Holds a robot's wheel shaft true to its gearmotor. Distances run along the wheel axis from the mounting face, in mm.

- Mounting: a 2 mm steel upright with M4 nuts 33 above and below the axis, and a 3.4 hole for a pin 9 to each side of each nut.
- Bearings: two of 8 × 16 × 5, starting at 37 and 62.
- Coupling: 20 across, from 7.5 to 30. Its set screws, at 11 and 26, need a key from the side.
- A retaining ring 12 across slides on from the side at 36.
- Three motor screw heads, 2.4 high, lie on the upright within 25.3 of the axis.
- The body's wall leaves a hole 25 across from 63 to 66; a felt washer 21 across starts at 67.5.
- Load: 110 N across the axis at 79, when the wheel drops off a sill.
- Indoor air, dry to humid.
- 4,000 a year.

The bearings must stay in line through damp summers. Nylon would swell, so I use PBT with 30% glass, moulded to size.

The block is a bell. Its wide end clears the motor screws and the coupling, and its nose holds the bearings. A window through both sides, about 15 mm wide near the nose, admits the key and the retaining ring.

That leaves two legs, above and below the axis, each 28 mm wide and about 3 mm thick. They take the wheel's load as push and pull. Near the foot this is 110 N × 76 mm / 52 mm = 160 N on 84 mm², or 2 MPa. The foot itself works harder, since each leg stands 7 mm inside its screw. The foot is 3 mm thick and 23.5 mm wide without the screw hole, so it bends with 160 N × 7 mm / 35 mm³ = 32 MPa. PBT with 30% glass breaks at about 130 MPa, so it holds.

The seats are 16.1 mm, so the outer rings slip in and are bonded. The glue takes up the scatter of the moulding, and no machining is needed. One core pin forms each seat. The nose is 22 mm across, which leaves 1.5 mm all round in the wall.

The part in CadQuery (millimetres):

```python
"""Bearing block. Z = 0 is the mounting face, Z points to the wheel and X up.

MOTOR_X, BLOCK_X, BEARINGS_X and BLOCK_END are measured from the robot's middle; the mounting face lies at BLOCK_X.
"""

import cadquery as cq

DRAFT = 1.5
LEAD_IN = 0.4
MOTOR_X = 114
SHEET_T = 2
BLOCK_X = MOTOR_X + SHEET_T
BEARING_D, BEARING_W, BEARINGS_X = 16, 5, (153, 178)  # 688 bearings, 8 x 16 x 5
SEAT_D = BEARING_D + 0.1
SEAT_FLOAT = 0.1
BLOCK_END, BLOCK_NOSE_R, BLOCK_FOOT_R, BLOCK_FOOT_T, BLOCK_SCREW_R, BLOCK_PIN_Y = 183.5, 11, 39, 3, 33, 9


def turned(profile):
    """A solid of revolution about Z from (r, z)."""
    return cq.Workplane("XZ").polyline(profile).close().revolve(360, (0, 0, 0), (0, 1, 0))


BLOCK_SEATS = [x - BLOCK_X for x in BEARINGS_X]


def block_room():
    """The bell and the inner bearing's seat."""
    seat, r = BLOCK_SEATS[0], SEAT_D / 2
    shoulder = seat + BEARING_W + SEAT_FLOAT
    return turned([(0, 0), (26.2, 0), (9.6, seat - 4), (r + LEAD_IN, seat - 0.5), (r, seat), (r, shoulder), (7.2, shoulder), (7, BLOCK_SEATS[1] - SEAT_FLOAT), (0, BLOCK_SEATS[1] - SEAT_FLOAT)])


def block_window():
    """Opening for the key and the retaining ring."""
    top = BLOCK_SEATS[0] + 0.1
    return cq.Workplane("XZ").polyline([(-9, 0), (9, 0), (7.2, top), (-7.2, top)]).close().extrude(60, both=True)


end, r, foot = BLOCK_END - BLOCK_X, SEAT_D / 2, BLOCK_FOOT_R
neck = (BLOCK_NOSE_R + 0.3, BLOCK_SEATS[0])
profile = (
    cq.Sketch()
    .polygon([(0, 0), (foot, 0), (foot - 0.1, BLOCK_FOOT_T), (28, BLOCK_FOOT_T), neck, (BLOCK_NOSE_R - 0.05, end), (0, end), (0, 0)])
    .vertices(cq.selectors.NearestToPointSelector((28, BLOCK_FOOT_T, 0)))
    .fillet(1)
    .reset()
    .vertices(cq.selectors.NearestToPointSelector((*neck, 0)))
    .fillet(6)
    .reset()
)
block = (
    cq.Workplane("XZ")
    .placeSketch(profile)
    .revolve(360, (0, 0, 0), (0, 1, 0))
    .intersect(cq.Workplane("XY").rect(100, 28).extrude(end, taper=DRAFT))
    .cut(block_room())
    .cut(block_window())
    .cut(turned([(0, BLOCK_SEATS[1] - SEAT_FLOAT), (r, BLOCK_SEATS[1] - SEAT_FLOAT), (r, end - 0.5), (r + LEAD_IN, end), (0, end)]))
    .cut(cq.Workplane("XY").pushPoints([(BLOCK_SCREW_R, 0), (-BLOCK_SCREW_R, 0)]).circle(2.25).extrude(BLOCK_FOOT_T))
)
dowel = turned([(0, -SHEET_T), (1.1, -SHEET_T), (1.45, -SHEET_T + 0.5), (1.45, 0), (0, 0)])
for side in (1, -1):  # dowels
    block = block.union(dowel.translate((side * BLOCK_SCREW_R, BLOCK_PIN_Y, 0)))

result = block
```
